The pull handle of a flush door latch also carries the lock; 20,000 a year. It lies in a pocket 24.8 x 65.2 mm and 21 mm deep behind the door's face, no more than 5 mm proud, and tilts 26 degrees about a 3 mm cross pin 17 mm below the pocket's centre and 2.8 mm back. As it tilts it must reach through a 6.5 mm wide slot in the pocket's floor and rise about 11 mm along a bolt's ramp, starting 22 mm below centre, 3 mm left and 26 mm back, against 20 N; the ramp draws the bolt 5.7 mm to the right. The lock plug is 14.1 mm in diameter with a head 20 mm across and 2 mm thick, its axis 1 mm below centre. Five wafers, 5.4 mm wide, spring out to 8.3 mm from that axis and must hold the plug in two positions a quarter turn apart. Behind it turns a 3 mm cam with a 16.4 mm hub and a 7 mm arm, which needs stops at both ends.

Plate, lock barrel, hinge ears and bolt finger all have to move together, so I cast them as one piece in zinc, nickel plated. The plate is 24.2 x 46.5 mm and 3.5 mm thick, with 0.3 mm free on each side, but only 0.1 mm at the pivot on the left, where a rib in the pocket takes the bolt spring's side thrust. It stands 2.5 mm proud.

The bolt finger is 5 mm thick at the tip and about 6.5 mm at the root; its draft puts metal where the bending is: 20 N x 25 mm / 26.5 mm³ = 19 MPa. The barrel is 21.4 mm outside with a 14.4 mm bore. Two crossed pairs of grooves, 6.2 mm wide and 8.4 mm in radius, catch the wafers in both positions and leave about 2 mm of wall. A ridge behind the barrel leaves one quadrant open for the cam's arm and stops it at both ends.

The die cores the bore. Only the 3.2 mm pivot hole is drilled, through both ears in line.

The part in FreeCAD (millimetres):

```python
"""Handle."""

import math

import FreeCAD as App
import Part
from FreeCAD import Vector

FLANGE_T = 2.5
CORNER_R = 0.8
EDGE_R = 0.6
DRAFT = 0.5
HANDLE_W, HANDLE_TOP, HANDLE_HEEL, HANDLE_T = 24.2, 15.5, -31, 3.5
HANDLE_Y = HANDLE_T - FLANGE_T
PIVOT_Y = 2.8
PIVOT_Z = -17
PIVOT_D = 3
PIVOT_BORE = 3.2
EAR_W, EAR_D, FINGER_X, FINGER_Y, FINGER_Z, FINGER_D, CAST_DRAFT = 3, 7, -3, 26.3, -22, 5, 1.5
LOCK_Z = -1
COUNTERBORE_D = 21.4
FACE_T = 2
FACE_Y = FACE_T - FLANGE_T
BARREL_D, BARREL_Y, BORE_D, GROOVE_W, GROOVE_R = 21.4, 15.7, 14.4, 6.2, 8.4
CAM_Y, CAM_T, CAM_D, CAM_W, CAM_R, CAM_PLAY = 16, 3, 16.4, 7, 15, 0.5

REARWARD = Vector(0, 1, 0)


def inset(depth, draft):
    """How far a drafted wall leans in over a depth."""
    return depth * math.tan(math.radians(draft))


def drafted_cylinder(radius, y, depth, draft):
    """A round boss on the lock's axis that narrows rearward from y."""
    return Part.makeCone(
        radius, radius - inset(depth, draft), depth, Vector(0, y, LOCK_Z), REARWARD
    )


def drafted_box(width, height, y, depth, draft, x, z):
    """A block centred on x and z that narrows rearward from y."""
    w, h, d = width / 2, height / 2, inset(depth, draft)
    return Part.makeWedge(
        x - w, y, z - h, z - h + d, x - w + d,
        x + w, y + depth, z + h, z + h - d, x + w - d,
    )


def edges_at(shape, y):
    """The edges that lie at depth y."""
    return [edge for edge in shape.Edges if abs(edge.CenterOfMass.y - y) < 0.001]


def handle_outline(y, radius):
    """The handle's outline at depth y, with its corners rounded about fixed centres."""
    x, top, heel = HANDLE_W / 2 - 1, HANDLE_TOP - 1, HANDLE_HEEL + 1
    arcs = []
    for i, (cx, cz) in enumerate([(x, top), (-x, top), (-x, heel), (x, heel)]):
        angles = [math.radians(90 * i + a) for a in (0, 45, 90)]
        points = [
            Vector(cx + radius * math.cos(a), y, cz + radius * math.sin(a)) for a in angles
        ]
        arcs.append(Part.Arc(*points))
    edges = []
    for arc, following in zip(arcs, arcs[1:] + arcs[:1]):
        edges.append(arc.toShape())
        edges.append(Part.LineSegment(arc.EndPoint, following.StartPoint).toShape())
    return Part.Wire(edges)


def handle_bore():
    """The plug's bore, with a pair of wafer grooves for each key position."""
    counterbore = drafted_cylinder(COUNTERBORE_D / 2, -FLANGE_T, FACE_T, 4)
    counterbore = counterbore.makeFillet(CORNER_R / 2, edges_at(counterbore, FACE_Y))
    depth = BARREL_Y - FACE_Y
    grooves = (
        drafted_box(GROOVE_W, BARREL_D, FACE_Y, depth, DRAFT, 0, LOCK_Z)
        .fuse(drafted_box(BARREL_D, GROOVE_W, FACE_Y, depth, DRAFT, 0, LOCK_Z))
        .common(drafted_cylinder(GROOVE_R, FACE_Y, depth, DRAFT))
    )
    bore = drafted_cylinder(BORE_D / 2, FACE_Y, depth, DRAFT)
    return counterbore.fuse(grooves).fuse(bore).removeSplitter()


drilled = True

handle = Part.makeLoft(
    [
        handle_outline(HANDLE_Y, 1),
        handle_outline(-FLANGE_T, 1 - inset(HANDLE_T, CAST_DRAFT)),
    ],
    True,
    True,
)
handle = handle.makeFillet(EDGE_R, edges_at(handle, -FLANGE_T))

ears = []
ear_depth = PIVOT_Y + EAR_D / 2 - HANDLE_Y
for x in (-(HANDLE_W - EAR_W) / 2, (HANDLE_W - EAR_W) / 2):
    ear = drafted_box(EAR_W, EAR_D, HANDLE_Y, ear_depth, CAST_DRAFT, x, PIVOT_Z)
    ends = [
        edge
        for edge in edges_at(ear, HANDLE_Y + ear_depth)
        if abs(edge.CenterOfMass.z - PIVOT_Z) > 1
    ]
    ears.append(ear.makeFillet(PIVOT_D, ends))

# the finger that draws the bolt
finger_length = FINGER_Y + FINGER_D / 2 - HANDLE_Y
finger = Part.makeCone(
    FINGER_D / 2 + inset(finger_length, CAST_DRAFT),
    FINGER_D / 2,
    finger_length,
    Vector(FINGER_X, HANDLE_Y, FINGER_Z),
    REARWARD,
)
finger = finger.makeFillet(FINGER_D / 2 - 0.1, edges_at(finger, HANDLE_Y + finger_length))

barrel = drafted_cylinder(BARREL_D / 2, HANDLE_Y, CAM_Y + CAM_T - HANDLE_Y, CAST_DRAFT)

handle = handle.multiFuse(ears + [finger, barrel]).removeSplitter()
roots = [edge for edge in edges_at(handle, HANDLE_Y) if edge.isClosed()]
handle = handle.makeFillet(CORNER_R, roots)

# leaves a ridge that limits the cam to a quarter turn
cam_depth = CAM_Y + CAM_T - BARREL_Y
cam_recess = Part.makeCylinder(
    CAM_D / 2 + CAM_PLAY, cam_depth, Vector(0, BARREL_Y, LOCK_Z), REARWARD
).fuse(
    Part.makeBox(
        CAM_R, cam_depth, CAM_R, Vector(-CAM_W / 2, BARREL_Y, LOCK_Z - CAM_W / 2)
    )
)
handle = handle.cut(cam_recess).cut(handle_bore())

if drilled:
    handle = handle.cut(
        Part.makeCylinder(
            PIVOT_BORE / 2,
            2 * HANDLE_W,
            Vector(-HANDLE_W, PIVOT_Y, PIVOT_Z),
            Vector(1, 0, 0),
        )
    )

result = handle.removeSplitter()
Part.show(result)
```
